The nose of a robot cleaner rests on a swivelling castor. Design the fork between its stem and its roller. Heights are in mm from the floor.
- The steel stem is 4 across and pressed in from below. Its head, 7 across, lies between 16.4 and 17.6.
- The fork turns against a flat ring, 8 across, at height 24, inside a round well 29.6 across whose ceiling is at 25.
- The roller is 16 across and 12 wide, on a 2 mm pin 18 long. Its axle is 8 above the floor and trails the stem by 5.
- The load is 3 to 4 N, with knocks. It swivels without end in dust and gets no oil.
- Rug edges can be higher than the roller is able to climb, up to about 8, and must not catch it.
- 50,000 a year.

The fork rubs on plastic without oil, so I mould it in nylon 6, which wears well and takes knocks.

A disc 28 mm across and 2 mm thick turns in the well with 0.8 mm round it and helps to keep hair out of the bearing. An 8 mm boss on top runs against the flat ring. The stem presses into a 3.92 mm bore that passes through both.

Two cheeks, 2.6 mm thick at the pin, stand 0.3 mm off the roller, their outer faces about flush with the pin's ends. The pin's holes are 1.94 mm, cored from each side.

A roller of 8 mm radius can't climb an 8 mm edge. The cheeks therefore reach forward as runners: their lower edge lies at 3 mm, and from 1.5 mm ahead of the stem's axis it rises to 10.5 mm at about 41°. This slope leads the roller at all heights above about 3.1 mm, so an 8 mm edge lifts the nose by 4.9 mm before it meets the roller. A flatter slope, at 28° from a lower edge at 4 mm, lies behind the roller's front below 6.6 mm: the same edge then lifts the nose by only 1.4 mm and catches the roller.

With a friction of 0.3, sliding up the slope takes a push of (0.86 + 0.3) / (1 - 0.3 × 0.86) = 1.6 times the load, some 6 N at most. The roller climbs the last 3.1 mm, and edges lower than that, with less: tan(arccos(4.9 / 8)) = 1.3 times the load, some 5 N. The drive wheels must give the 6 N, or a stiff edge still stops the nose.

CAD program (FreeCAD, mm):

```python
"""Castor fork. Its cheeks are runners that lift the roller onto a carpet's edge"""

import math
import FreeCAD as App
import Part
from FreeCAD import Vector

UNDER = 10
WALL = 2
DRAFT = 0.6
TRAIL = 5
ROLLER_D = 16
ROLLER_W = 12
FORK_R = 14
FORK_Z = 17.6
FORK_TOP = 24
STEM_D = 4


def tan(degrees):
    return math.tan(math.radians(degrees))


def both(solid):
    """Left-hand features and their mirror images."""
    return [solid, solid.mirror(Vector(0, 0, 0), Vector(0, 1, 0))]


def pin(at, d, z0, z1):
    return Part.makeCylinder(d / 2, z1 - z0, Vector(*at, z0))


def boss(at, d, z0, z1):
    """A boss that is d across at its free end z1."""
    high = z1 - z0
    return Part.makeCone(d / 2 + high * tan(DRAFT), d / 2, high, Vector(*at, z0))


def cross_pin(x, z, d, y0, y1):
    return Part.makeCylinder(d / 2, y1 - y0, Vector(x, y0, z), Vector(0, 1, 0))


def extruded(points, direction):
    return Part.Face(Part.makePolygon(points + points[:1])).extrude(direction)


axle = ROLLER_D / 2
cheek = [
    Vector(-TRAIL - 3, -FORK_R, axle - 5),
    Vector(1.5, -FORK_R, axle - 5),  # the slope starts just ahead of the roller's front
    Vector(10.2, -FORK_R, UNDER + 0.5),
    Vector(10.5, -FORK_R, FORK_Z),
    Vector(-TRAIL - 5, -FORK_R, FORK_Z),
]
sides = extruded(cheek, Vector(0, 2 * FORK_R, 0))
low_edges = [e for e in sides.Edges if e.BoundBox.ZMax < axle - 4.9 and e.BoundBox.YLength > FORK_R]
sides = sides.makeFillet(2.5, low_edges)

# each cheek narrows downward from the disc
y0, y1 = ROLLER_W / 2 + 0.2, ROLLER_W / 2 + 3
inset = FORK_Z * tan(DRAFT)
slab = extruded(
    [
        Vector(-FORK_R, y0, FORK_Z),
        Vector(-FORK_R, y1, FORK_Z),
        Vector(-FORK_R, y1 - inset, 0),
        Vector(-FORK_R, y0 + inset, 0),
    ],
    Vector(2 * FORK_R, 0, 0),
)

fork = pin((0, 0), 2 * FORK_R, FORK_Z, FORK_Z + WALL)
fork = fork.multiFuse([boss((0, 0), 8, FORK_Z + 1, FORK_TOP)] + both(sides.common(slab))).removeSplitter()
fork = fork.cut(pin((0, 0), STEM_D - 0.08, FORK_Z, FORK_TOP))
fork = fork.cut(cross_pin(-TRAIL, axle, 1.94, -FORK_R, FORK_R))

result = fork.removeSplitter()
Part.show(result)
```
